A frameless motor needs its rear end closed by a plate that holds the rotor's rear bearing and a spring-applied brake. Clean, dry, 2400 rpm; 400 a year.

Distances run along the motor from the vehicle's middle.
- Motor housing: face at 46, 84 mm across, bore 70 mm; four M3 threads on a 77 mm circle, from 45 degrees.
- Bearing 10 x 22 x 6, at 44.2 to 50.2. It must slide, pressed by a wave washer of 30 N that is 1.2 mm high as fitted and 17.8 mm inside.
- Brake of 1 N m: its disc, 40.5 mm across, rubs directly on this part at 41. Three M3 screws on a 48 mm circle, from 30 degrees.
- Cover: two M3 screws on the 77 mm circle, at 0 and 180 degrees.
- Four leads in 4.5 mm grommets, 30 mm from the axis, at 70, 90, 110 and -80 degrees.

The brake's linings rub on this plate, and aluminium would score. So it is C45 steel, turned, and the brake face is cut last.

Pilot and bearing seat must share one axis, or the rotor runs out of true in the stator. Both are turned in one chucking. The pilot is 70 mm wide and only 1.5 mm long, enough to centre the plate.

The plate is 5 mm thick at the rim. A boss of 30 mm reaches inward to 50.2 and surrounds the bearing's full width. The seat is 22.01 mm, a sliding fit, so that the wave washer can push the bearing and take up the play. A 2 mm lip, open to 17 mm for the shaft, backs the washer.

The lead holes lie outside the disc's track. The screws for brake and cover go into threads in the plate itself; those for the housing pass through it.

CAD program (CadQuery, mm):

```python
"""End shield. Steel, since the brake's disc rubs on it. The rear bearing slides in it (H7) against a wave washer."""

import cadquery as cq

LIGHT_GRIP = 0.01
SHIELD_Z = 41
MOTOR_Z = 46
MOTOR_D, MOTOR_PCD, SPRING_Z = 84, 77, 43
WAVE_H = 1.2
STATOR_D = 70
LEAD_R = 29.9
STATOR_TURN = -80  # puts the three phase leads at 70, 90 and 110 degrees, and the Hall lead at -80
BRAKE_PCD = 48
BEARINGS = {"6900": (10, 22, 6)}
CLEAR = {3: 3.4}

SMALL_BORE, SMALL_SEAT, SMALL_BEARING_W = BEARINGS["6900"]
REAR_BEARING_Z = SPRING_Z + WAVE_H
REAR_SHOULDER = REAR_BEARING_Z + SMALL_BEARING_W
SHIELD_FACE = MOTOR_Z + 1.5
SEAT_R = (SMALL_SEAT + LIGHT_GRIP) / 2
END_SHIELD = [
    (8.5, SHIELD_Z),
    (MOTOR_D / 2 - 0.5, SHIELD_Z), (MOTOR_D / 2, SHIELD_Z + 0.5),
    (MOTOR_D / 2, MOTOR_Z - 0.5), (MOTOR_D / 2 - 0.5, MOTOR_Z),
    (STATOR_D / 2, MOTOR_Z),
    (STATOR_D / 2, SHIELD_FACE - 0.4), (STATOR_D / 2 - 0.4, SHIELD_FACE),
    (15, SHIELD_FACE),
    (15, REAR_SHOULDER - 0.4), (15 - 0.4, REAR_SHOULDER),
    (SEAT_R + 0.5, REAR_SHOULDER), (SEAT_R, REAR_SHOULDER - 0.5),
    (SEAT_R, SPRING_Z),
    (8.5, SPRING_Z),
]
SLEEVE_D = 4.5

shield = cq.Workplane("XZ").polyline(END_SHIELD).close().revolve(360, (0, 0), (0, 1))

# threads are drawn at their major diameter
shield = (
    shield.copyWorkplane(cq.Workplane("XY", origin=(0, 0, REAR_SHOULDER)))
    # housing
    .polarArray(MOTOR_PCD / 2, 45, 360, 4).hole(CLEAR[3])
    # cover
    .polarArray(MOTOR_PCD / 2, 0, 360, 2).hole(3)
    # brake
    .polarArray(BRAKE_PCD / 2, 30, 360, 3).hole(3)
    # leads
    .polarArray(LEAD_R, 150 + STATOR_TURN, 40, 3).hole(SLEEVE_D)
    .polarArray(LEAD_R + 0.3, STATOR_TURN, 360, 1).hole(SLEEVE_D)
)

result = shield
```
